Design the pulley that drives a carriage through a 50 mm wide AT10 belt. Distances run along its axis from the belt's middle.

Two 6011 bearings (55 × 90 × 18) carry it, their inner faces at ±29. The pulley slides in sideways with them, through a 90 mm bore. From the plus side comes a 22 mm gearbox shaft, whose tip lies at 32. Its 6 mm key spans 35 to 66 and rises 13.5 from the axis. A shrink disc with a 36 mm bore sits from 50 to 66 and clamps pulley to shaft.

The gearbox turns at up to 350 rpm, and the belt must reach 1.5 m/s. Each belt run is tensioned to 2,000 N, and the drive adds up to 1,900 N in both directions. Slots beside the pulley hold the belt within 1 mm of its line. Indoor use, 150 a year.

Speed and the 90 mm bore bracket the tooth count. With 27 teeth the belt moves 270 mm a turn, so 350 rpm gives 1.57 m/s, and the 84.1 mm outside diameter passes the bore.

I turn it from 6061 bar that is bought with its teeth, which leaves no gear cutting. The toothed part is 54 mm wide, 2 mm more than the belt on each side. The belt is guided elsewhere, so flanges are left off.

Journals of 55.01 mm take the bearings as a press fit, against 62 mm shoulders. Beyond one bearing a 36 mm hub runs out to 66 mm for the shrink disc. Its wall is 7 mm, and 3.9 mm at the keyway's corners.

The keyway is broached right through. At 6.1 mm it lets the key slide in by hand, and the disc takes up that play when the drive reverses.

CAD program (CadQuery, mm):

```python
"""Drive pulley."""

import math
import cadquery as cq

LEAD_IN = 0.5
TIGHT = 0.006
TOOTH_H = 2.5
TEETH = 27
PULLEY_R = 42.05
PULLEY_W = 54
HEAD_BORE = 90
PULLEY_BEARING = (55, HEAD_BORE, 18)
BEARING_Y = 29
HUB_D, HUB_END, GEAR_SHAFT, KEY_W, KEY_TOP = 36, 66, 22, 6, 13.8  # DIN 6885 key
KEYWAY_W = KEY_W + 0.1  # the key slides in by hand; the shrink disc takes up the play


def pulley_teeth():
    """The section of AT10 pulley bar, with a groove on +Y."""
    groove = [(3.7, (PULLEY_R ** 2 - 3.7 ** 2) ** 0.5), (2.6, PULLEY_R - TOOTH_H - 0.1)]
    groove += [(-u, v) for u, v in groove[::-1]]
    points = []
    for k in range(TEETH):
        a = math.radians(k * 360 / TEETH)
        points += [(u * math.cos(a) - v * math.sin(a), u * math.sin(a) + v * math.cos(a)) for u, v in groove]
    return points


journal, end = PULLEY_BEARING[0] / 2 + TIGHT, BEARING_Y + PULLEY_BEARING[2]

journals = cq.Workplane("XY").circle(journal).extrude(end, both=True).faces("<Z or >Z").edges().chamfer(1)
hub = cq.Workplane("XY").circle(HUB_D / 2).extrude(HUB_END).faces(">Z").edges().chamfer(1)
keyway = cq.Workplane("XY").box(KEY_TOP, KEYWAY_W, 2 * HUB_END, centered=(False, True, True))

wheel = (
    cq.Workplane("XY")
    .polyline(pulley_teeth())
    .close()
    .extrude(PULLEY_W / 2, both=True)
    .union(cq.Workplane("XY").circle(journal + 3.5).extrude(BEARING_Y, both=True))
    .union(journals)
    .union(hub)
    .cut(cq.Workplane("XY").circle(GEAR_SHAFT / 2).extrude(HUB_END, both=True))
    .faces("<Z or >Z")
    .edges(cq.selectors.RadiusNthSelector(0))
    .chamfer(LEAD_IN)
    .cut(keyway)
)

result = wheel
```
